A woven hook-and-loop band holds a small muscle sensor on a patient's forearm. The band is 20 mm wide and 1.2 thick, and lies on a radius of 40 mm. Its tail comes back over the band, and I want a slide there that keeps the two layers together. The tail's end will be sewn to it. It must slip along the band when the fit is changed but not wander by itself. One side of it lies against the skin, under clothes, for hours at a time, so it can't have anything that scratches or catches. The hook-and-loop takes the pull; the slide only keeps the tail flat. We make 50 a year.

Since the band takes the pull, a plain closed loop is enough: 25 mm across the band, 7 along it and 5.8 high, in sintered PA12. It has no stitch holes: the tail's end is folded round the outer wall and sewn to itself, which leaves two layers in the slot. From the slide to its end the tail must be plain, without hooks: in the slot they would grip the band where they can't be peeled off, and on the fold they would face outward and catch the sleeve.

The slot follows the arm's curve, so the band isn't flattened inside it. It is 20.6 mm wide and 2.28 high. Two layers of band are 2.4, so as drawn they are squeezed by 0.12 mm. Sintering can miss such a slot by about 0.2 mm, so the squeeze may be anything from 0.32 mm to none, and its friction can't be relied on. What keeps the slide in place is the tail, which is sewn to it and hooked to the band; when the fit is changed, the tail is peeled off and the slide moves with it. The walls left are about 1.7 mm under the band, 1.8 over it and 2.2 at the sides. All outer edges are rounded to 1.2 mm for the skin and the sleeve. Square edges at the slot's two mouths would chafe the band and scratch the skin next to it, so they are rounded to 0.3 mm after the slot is cut; under the band, the outer rounding leaves 0.35 mm of flat for that. The slot's four inner corners are rounded to 0.3 mm too, so that the rounding runs on round each mouth; this takes up only the play beside the band. The wall under the band does press into the arm a little; keeping the slide only 7 mm long limits that.

The part in build123d (millimetres):

```python
"""Buckle. A slide on the band: x across the band, z outward."""

from build123d import *

PLAY = 0.3
BAND_W = 20
BAND_T = 1.2
BAND_R = 40
BUCKLE = (25, 7, 5.8)
MOUTH_R = 0.3  # on the edges of the slot's mouths; under the band 0.35 of flat is left for it
SUB = Mode.SUBTRACT


def block(x, y, z, mode=Mode.ADD, at=Location()):
    """A box between limits; a single number is a size about 0."""
    x, y, z = (sorted(v) if isinstance(v, tuple) else (-v / 2, v / 2) for v in (x, y, z))
    with Locations(at * Pos(sum(x) / 2, sum(y) / 2, sum(z) / 2)):
        return Box(x[1] - x[0], y[1] - y[0], z[1] - z[0], mode=mode)


with BuildPart() as buckle:
    block(*BUCKLE)
    fillet(buckle.edges(), 1.2)
    with BuildSketch(Plane.YZ):
        with Locations((0, -BAND_R - BAND_T)):
            Circle(BAND_R + 1.9 * BAND_T)
            Circle(BAND_R, mode=SUB)
    extrude(amount=BAND_W / 2 + PLAY, both=True, mode=SUB)
    fillet(buckle.edges().filter_by(GeomType.CIRCLE).sort_by(SortBy.RADIUS)[-4:], PLAY)  # the slot's inner corners, beside the band
    fillet([edge for end in buckle.faces().filter_by(Axis.Y) for edge in end.inner_wires()[0].edges()], MOUTH_R)

result = buckle.part
```
